Beside a breaker's contacts, the plastic housing must be shielded from the arc. A shield stands on each side, left and right, and the arc runs between them. Positions are (mm before the rail's face, mm above the rail's centre).

- Housing wall 7.25 from the pole's middle plane; contacts and arc runners reach 4.0.
- A 2.4 mm peg on the wall at (13.5, −1.5), 2.8 long.
- A 4.2 mm post right across the pole at (22.55, −7.9).
- Area to cover: the contacts at about (22, −12) and their path to the arc plates, which begin at height 1.5.
- Keep clear of: a magnet yoke more than 27.1 before the rail and above −3.6; the magnet's coil, 13.1 across, whose upright axis lies in the pole's middle plane 31.5 before the rail, and which begins at height −2.2; round bosses, 5.8 across, at (7, −7), (6, −23.5) and (22, −27).
- Arc heat and pressure for milliseconds, many times.
- 1,200,000 a year.

Plastic would burn away here, so the shield is steatite, dry pressed and fired. That process wants one thickness and a plain outline, and this part has both: 3 mm flat, with through holes only.

Of the 3.25 mm between wall and conductors, 3 mm is ceramic; the rest is play for firing tolerance. The peg ends inside the thickness, at least 0.2 short of the arc's side.

The outline covers the contacts and runs up to height 1.3, just under the plates. Its front edge steps from 29 back to 26.0 before the rail to pass the yoke and the coil. For the yoke alone 26.5 would do, but there, with the shield flat on the wall, the edge would be 4.25 across and 5.0 back from the coil's axis, so 6.56 away against a radius of 6.55, and with all play taken up, the slight turn on peg and post included, the two would overlap by 0.3. At 26.0 the gap is 0.4 flat on the wall and just under 0.1 at worst. The inner corner at this upper edge's foot, height −4.2, has a radius of 1 mm, as fired steatite cracks from a sharp one under heat shock. The rear edge slopes past the boss at (7, −7), and the lower edge at −22.5 stays above the one at (22, −27).

Holes of 2.7 and 4.5 leave 0.3 on peg and post, as fired sizes vary. Two holes also stop the shield from turning. With no front or back, one shape serves both sides.

CAD program (build123d, mm):

```python
"""Arc cheek. y runs from the rail's face, with the front at -y, so the brief's distances before the rail are negative here; z runs from the rail's centre, x from the middle of the thickness."""

from math import radians, tan
from build123d import *

ANVIL, ANVIL_D = (-22.55, -7.9), 4.2  # post that backs the fixed contact
CHEEK_PEG = (-13.5, -1.5)
CUT = Mode.SUBTRACT


def pad(points, start, end, draft=0, mode=Mode.ADD, plane=Plane.YZ):
    """Feature: an outline of corners (y, z) or (y, z, radius), extruded from start to end."""
    base = Plane(plane.offset(start).origin, z_dir=plane.z_dir * (end - start))
    with BuildSketch(plane.offset(start)) as sketch:
        Polygon(*[p[:2] for p in points], align=None)
        for u, v, r in (p for p in points if len(p) > 2 and p[2]):
            fillet(sketch.vertices().sort_by_distance((u, v, 0))[0], r)
    prism = extrude(sketch.sketch, abs(end - start), base.z_dir, mode=Mode.PRIVATE).solid()
    add(prism.draft(prism.faces().filter_by(base, reverse=True), base, draft) if draft else prism, mode=mode)


def boss(at, d, start, end, draft=0, mode=Mode.ADD, plane=Plane.YZ):
    """Feature: a round boss or hole."""
    high, base = abs(end - start), (Align.CENTER, Align.CENTER, Align.MIN)
    with Locations(Plane(plane.from_local_coords((*at, start)), z_dir=plane.z_dir * (end - start))):
        if draft:
            Cone(d / 2, d / 2 - high * tan(radians(draft)), high, align=base, mode=mode)
        else:
            Cylinder(d / 2, high, align=base, mode=mode)


with BuildPart() as cheek:
    # The upper front edge clears the magnet's coil; inner corners are rounded, as steatite cracks from sharp ones
    pad([(-5, 1.3, 0.4), (-26, 1.3, 0.4), (-26, -4.2, 1), (-29, -6, 1), (-29, -22.5, 1), (-13, -22.5, 1), (-10.5, -4, 1)], -1.5, 1.5)
    boss(CHEEK_PEG, 2.7, -2, 2, mode=CUT)
    boss(ANVIL, ANVIL_D + 0.3, -2, 2, mode=CUT)

result = cheek.part
```
